- Insulating tray under seven sockets in an earthed metal housing. It holds three bare bars (230 V, 16 A) and keeps the sockets at 43 mm pitch.
- Datum: middle of the row, at the earth bar's underside.
- Housing: 40.8 mm wide inside, floor 7.5 mm down. Row length 301 mm.
- Bars: 264 mm long, 0.8 mm thick, spines 9 mm wide. Line and neutral lie 5.5 mm down, spines from 5.6 to 14.6 mm either side of centre, shifted 9.5 mm lengthwise in opposite directions. The earth spine lies from 10 to 19 mm on neutral's side, its contacts 5 mm off centre.
- Each socket stands on the tray at live-bar level on two chambers, 8 mm apart at the foot. It has a catch rib 16.2 mm either side of its centre, 4 mm wide, notched from 6.25 mm above the datum.
- Line and neutral metal stay 3 mm apart; neutral's contacts reach 1.9 mm past centre towards line.
- A plug pushes with 100 N. The bars run warm.
- 20,000 a year.

Warm bars and a long row call for a stiff plastic that does not swell: PBT with 30 per cent glass, flame-retardant. It is injection moulded, gated on one end wall so that the fibres lie lengthwise and the 299 mm tray stays straight.

Line and neutral lie in a trough 5.5 mm deep with closed ends; the earth spine rests on the shelf beside it. Between each socket's chambers stand two keys. They stop the live spines after 0.2 mm, which keeps 3.3 mm between the poles when both bars have slid inward. One key also carries the earth contact.

Four runners, 2 mm wide and 0.5 mm high, pass the plug's push to the housing floor and lead the melt along the tray.

Two hooks per socket snap over its ribs by about 0.7 mm. Rooted on the trough's floor, they are 12 mm long and 1.2 mm thick, so the strain is 1.5 × 1.2 × 0.7 / 12² = 0.9 per cent. A hole under each barb lets the mould's core form it without a slide.

The part in CadQuery (millimetres):

```python
"""Contact carrier. A trough with closed ends for the line and neutral bars, and a shelf (z = 0) for the earth bar; it holds the sockets at their pitch."""

import math

import cadquery as cq

SIDE = 44
PITCH = 43
SOCKETS = 7
DRAFT, FINE_DRAFT = 1, 0.5
PROFILE_WALL = 1.6
INSIDE = SIDE / 2 - PROFILE_WALL
PLAY = 0.25
MODULE_W = 2 * (INSIDE - PLAY)
POLE_X = 9.5
CHAMBER_L = 8
CHAMBER_WALL = 1.7
SPINE_W = 9
SPINE_OFF = 5
SET_BACK = 0.6  # line and neutral bars stand apart for 3 mm of creepage, also when both have slid in against the keys
TRAY_L, TRAY, TRAY_DRAFT, RIM_H, RIM_W, BAR_PLAY = SOCKETS * PITCH - 2, 1.5, 3, 2.5, 1, 0.2
RUNNERS, RUNNER_W, RUNNER_H, RUNNER_PITCH = 4, 2, 0.5, 9
STEP = 5.5  # the earth bar lies a step higher, so it makes first and stays clear of the loose neutral bar under it
HOOK_H, HOOK_W, HOOK_T, HOOK_HEAD, HOOK_BARB, HOOK_PLAY = 12, 4, 1.2, 2.1, 1.2, 0.25  # each barb catches by 0.7
CHAMBER_END, CATCH = POLE_X + CHAMBER_L / 2 + CHAMBER_WALL, 1
HOOK_X, HOOK_HOLE, HOOK_RAMP = CHAMBER_END + CATCH + HOOK_PLAY, 2, 60
SPINE_Y = SPINE_OFF + SET_BACK
TROUGH_R = 0.4  # at the foot of the trough's long walls, outside the spines
TROUGH_W = 2 * (SPINE_Y + SPINE_W + 2 * BAR_PLAY + TROUGH_R)


def pairs(spacing):
    """Two points for each socket, this far apart along the carrier."""
    return [
        (PITCH * (i - (SOCKETS - 1) / 2) + side * spacing / 2, 0)
        for i in range(SOCKETS)
        for side in (-1, 1)
    ]


def hook_reliefs():
    """The room under all barbs, open through the carrier's floor."""
    return (
        cq.Workplane("XY", origin=(0, 0, -STEP - TRAY))
        .pushPoints(pairs(2 * HOOK_X - HOOK_HOLE))
        .rect(HOOK_HOLE, HOOK_W + 1)
        .extrude(TRAY + HOOK_H, taper=FINE_DRAFT)
    )


def trough():
    return cq.Workplane("XY").rect(TRAY_L - 2 * TRAY, TROUGH_W).extrude(-STEP, taper=TRAY_DRAFT)


hollow = trough()
carrier = cq.Workplane("XY", origin=(0, 0, -TRAY)).box(TRAY_L, MODULE_W, TRAY, centered=(True, True, False))
carrier = carrier.union(
    cq.Workplane("XY", origin=(0, 0, -TRAY))
    .rect(TRAY_L, TROUGH_W + 2 * TRAY)
    .extrude(-STEP, taper=TRAY_DRAFT)
)
carrier = (
    carrier.edges("|X")
    .filter(lambda e: abs(e.Center().z + TRAY) < 0.01 and abs(e.Center().y) < TROUGH_W / 2 + TRAY + 0.1)
    .fillet(TRAY / 2)
)
carrier = carrier.cut(hollow)
carrier = carrier.edges("|X").filter(lambda e: abs(e.Center().z + STEP) < 0.01).fillet(TROUGH_R)
carrier = carrier.union(
    cq.Workplane("XY")
    .rarray(1, MODULE_W - RIM_W, 1, 2)
    .rect(TRAY_L, RIM_W)
    .extrude(RIM_H, taper=DRAFT)
)

# Runners take the push of the plugs to the profile, and lead the melt along the tray
carrier = carrier.union(
    cq.Workplane("XY", origin=(0, 0, -STEP - TRAY))
    .rarray(1, RUNNER_PITCH, 1, RUNNERS)
    .rect(TRAY_L - 2 * TRAY, RUNNER_W)
    .extrude(-RUNNER_H, taper=TRAY_DRAFT)
)

# Two snap hooks for each socket, each with a lead-in ramp
carrier = carrier.union(
    cq.Workplane("XY", origin=(0, 0, -STEP))
    .pushPoints(pairs(2 * HOOK_X + HOOK_T - HOOK_BARB))
    .rect(HOOK_T + HOOK_BARB, HOOK_W)
    .extrude(HOOK_H + HOOK_HEAD, taper=FINE_DRAFT)
)
ramp_foot = HOOK_X - HOOK_HEAD / math.tan(math.radians(HOOK_RAMP))
ramp = (
    cq.Workplane("XZ", origin=(0, 0, HOOK_H - STEP))
    .polyline([(-ramp_foot, 0), (ramp_foot, 0), (HOOK_X, HOOK_HEAD), (-HOOK_X, HOOK_HEAD)])
    .close()
    .extrude(HOOK_W, both=True)
)
carrier = carrier.cut(
    cq.Workplane("XY").rarray(PITCH, 1, SOCKETS, 1).eachpoint(lambda loc: ramp.val().moved(loc))
)
carrier = carrier.cut(hook_reliefs())

# Two keys stand between each socket's chambers; one carries the earth contact
carrier = carrier.union(
    cq.Workplane("XY", origin=(0, 0, -STEP))
    .rarray(PITCH, 2 * (SPINE_Y - BAR_PLAY) - TRAY, SOCKETS, 2)
    .rect(CHAMBER_L - 2 * HOOK_PLAY, TRAY)
    .extrude(STEP, taper=DRAFT)
)

result = carrier
```
